This cover encloses the outer rear quarter of a measuring machine's guide, along which a leg travels. Datum: the guide's centre line at table height, half way along the enclosure; x outward, y to the rear, z up; mm.

- All fixings lie on the plane x 168.5, with M4 threads: a rail at y 30 and 600, z 25; posts at y 413 and 773, z −198; the end plate at y 1192.5, z 25 and −198.
- The end plate's step begins at y 1199; its inner face is at y 1186, and its top under the cover at z 88.5, with a corner radius of 12.5.
- The next cover starts at y 0.
- The leg moves within x ±118; a bellows below the opening reaches up to z 75.
- From y 1095 to 1199 a fixed deck closes the opening: its top lies at z 90 within x ±124.7, and further out it stays below z 77.
- It closes down to z −224, and must resist knocks and leaning.
- 60 a year.

This is a fixed outer skin that people lean on, so I take steel rather than aluminium: 1.52 mm DC01, about 5 kg, laser-cut, bent and powder coated.

One sheet makes wall and top. It rises from z −224, turns over a rolled shoulder that matches the end plate's 12.5 mm radius, runs inward to x 125, and ends in a lip 12 mm deep. The lip stiffens the long free edge and turns the cut edge away from hands. It stays 7 mm from the leg and 3 mm above the bellows, and passes the deck 0.3 mm beside its top and 1 mm above the rest.

The length is 1199 mm, from the joint at the middle to the step in the end plate. There the lip would run into the plate, so it is cut away from y 1185 on.

Six 4.5 mm holes match the threads and leave half a millimetre for lining up the joint. All screws go in from outside, so the cover comes off alone.

CAD program (FreeCAD, mm):

```python
"""Outer rear cover."""

import math
import FreeCAD as App
import Part
from FreeCAD import Vector

CLEAR = {3: 3.4, 4: 4.5, 5: 5.5, 6: 6.6, 8: 9, 10: 11}  # ISO 273, medium
SHEET = 1.52
BOX_W, BOX_Z, BOX_R, OPENING, COVER_L, BOX_LIP = 340, (-224, 90), 14, 250, 1199, 12
END_T = 25
END_NOSE = 12
BOX_RAIL_L = 2 * (COVER_L + END_NOSE - END_T)
UPRIGHT_Y = (-773, -413, 413, 773)
COVER_SCREW_Y, COVER_END_Y, COVER_SCREW_Z, COVER_LOW_Z = (30, 600), COVER_L - 6.5, 25, -198


def outline(*corners):
    """A face in XZ through square corners (x, z, r); r rounds that corner."""
    points = [Vector(x, 0, z) for x, z, r in corners]
    arcs, ends = [], []
    for k, (p, corner) in enumerate(zip(points, corners)):
        r = corner[2]
        a = (points[k - 1] - p).normalize()
        b = (points[(k + 1) % len(points)] - p).normalize()
        ends.append((p + a * r, p + b * r))
        middle = p + (a + b) * (r * (1 - math.sqrt(0.5)))
        arcs.append(Part.Arc(ends[-1][0], middle, ends[-1][1]).toShape() if r else None)
    edges = []
    for k, arc in enumerate(arcs):
        if arc:
            edges.append(arc)
        edges.append(Part.LineSegment(ends[k][1], ends[(k + 1) % len(ends)][0]).toShape())
    return Part.Face(Part.Wire(edges))


low, high = BOX_Z
face = BOX_W / 2
lip = OPENING / 2

profile = outline(
    (face, low, 0),
    (face, high, BOX_R),
    (lip, high, 2 * SHEET),
    (lip, high - BOX_LIP, 0),
    (lip + SHEET, high - BOX_LIP, 0),
    (lip + SHEET, high - SHEET, SHEET),
    (face - SHEET, high - SHEET, BOX_R - SHEET),
    (face - SHEET, low, 0),
)
cover = profile.extrude(Vector(0, COVER_L, 0))

# The lip stops short of the end
notch_y = BOX_RAIL_L / 2 - 1
notch_w = 2 * SHEET + 0.5
notch = Part.makeBox(
    2 * notch_w, COVER_L - notch_y + 1, BOX_LIP + 2,
    Vector(lip - notch_w, notch_y, high - BOX_LIP - 1),
)
cover = cover.cut(notch)

# Screw holes
screws = [(y, COVER_SCREW_Z) for y in (*COVER_SCREW_Y, COVER_END_Y)]
screws += [(COVER_END_Y, COVER_LOW_Z)]
screws += [(y, COVER_LOW_Z) for y in UPRIGHT_Y if y > 0]
for y, z in screws:
    cover = cover.cut(Part.makeCylinder(CLEAR[4] / 2, SHEET + 2, Vector(face + 1, y, z), Vector(-1, 0, 0)))

result = cover
Part.show(result)
```
